When a breaker pole opens, its arc must leave the contacts and climb into the arc chute. Design the conductor that leads it there; 9,000 a year.

Datum is the upper rear edge of the fixed copper bar's pad, y forward, z up. The pad's top is 10 mm long and 64 wide and falls 3° toward the front. The horn stands on it and takes its current from it. It carries an arcing tip 44 wide and 2 thick, from z 12.5 to 24.5, whose contact face must lie at y 11. The moving fingers press on that tip at z 16 with up to 140 N, rearward.

In the chute, steel plates stand with 2.6 mm gaps from z 42 to 108; the rear face of the last is at y 11.6. The chute's rear wall is at y 4 and its inside is 60 wide. Expect short arcs of up to 85 kA.

The horn joins pad, tip and chute in one strip, and arc roots run along it. I choose 2.5 mm DC01 steel, which melts some 400 K higher than copper, nickel-plated against rust. It is blanked and bent once.

The upright is 44 wide, like the tip. Its front face lies at y 9, so the 2 mm tip ends at y 11. The same face leaves 2.6 mm to the last plate, equal to the other gaps, so the horn serves as the chute's rear electrode. It ends at z 106, just under the plates' tops.

The foot follows the pad's 3° slope, so the two legs stand at 87° and the joint stays thin and even. Behind the bend about 4 x 44 mm lies flat for brazing. The fingers' 140 N act 16 mm above the pad: 2,240 N mm on a section of 46 mm³ gives 49 MPa, which is low for this steel.

The part in build123d (millimetres):

```python
"""Arc horn. It carries the fixed arcing tip, and runs on up the chute as its rear runner.
Here y runs rearward, and the brief's datum, the pad's upper rear edge, lies at y 210, z 250."""

from math import atan2, cos, degrees, radians, sin, tan
from build123d import *

def polar(centre, r, angle):
    return (centre[0] + r * cos(radians(angle)), centre[1] + r * sin(radians(angle)))


def heading(p, q):
    return degrees(atan2(q[1] - p[1], q[0] - p[0]))


def span(middle, size):
    return (middle - size / 2, middle + size / 2)


def wide(size):
    return span(0, size)


UPPER_Z = 235
FORGE_DRAFT = 3
CASE_SPLIT = 210
FIXED_FACE = 197.5
TIP_T = 2.5
MAIN_LAND_T = 4
ARCING_GAP = 3
HORN_TIP_T = 2
FINGER_FACE = FIXED_FACE - MAIN_LAND_T
HORN_FACE = FINGER_FACE + TIP_T + ARCING_GAP
UPPER_PAD = (-25, 15)
HORN_T = 2.5
SPLITTER_Z = (292, 358)


def outline(*corners):
    """A polygon; a third number rounds that corner."""
    with BuildSketch() as s:
        Polygon(*[c[:2] for c in corners], align=None)
        for u, v, r in (c for c in corners if len(c) > 2):
            fillet(s.vertices().sort_by_distance((u, v, 0))[0], r)
    return s.sketch


def folded(t, r, *path):
    """The section of sheet t thick, bent with inside radius r along its middle line."""
    ways = [heading(p, q) for p, q in zip(path, path[1:])]
    left, right = [], []
    for p, before, after in zip(path, [ways[0], *ways], [*ways, ways[-1]]):
        turn = (after - before + 180) % 360 - 180
        for edge, side in ((left, 1), (right, -1)):
            corner = polar(p, t / 2 / cos(radians(turn / 2)), before + turn / 2 + 90 * side)
            edge.append((*corner, r if turn * side > 0 else r + t) if abs(turn) > 0.01 else corner)
    return outline(*right, *left[::-1])


def prism(axis, sketch, ends, mode=Mode.ADD, draft=0):
    """Extrudes a sketch in (y, z), (x, z) or (x, y) along the third axis; draft narrows it toward the second end."""
    way = Vector(*(float(axis == a) for a in "xyz"))
    plane = {"x": Plane.YZ, "y": Plane.XZ, "z": Plane.XY}[axis]
    run = way * (ends[1] - ends[0])
    faces = [f if f.normal_at().dot(run) > 0 else -f for f in (Pos(way * ends[0]) * (plane * sketch)).faces()]
    extrude(faces, amount=run.length, taper=draft, mode=mode)


y, z = HORN_FACE + HORN_TIP_T + HORN_T / 2, UPPER_Z + UPPER_PAD[1] + HORN_T / 2
foot = [(at, z - (CASE_SPLIT - at) * tan(radians(FORGE_DRAFT))) for at in (CASE_SPLIT - 0.3, y)]
with BuildPart() as p:
    prism("x", folded(HORN_T, 2, *foot, (y, SPLITTER_Z[1] - 2)), wide(44))

result = p.part
```
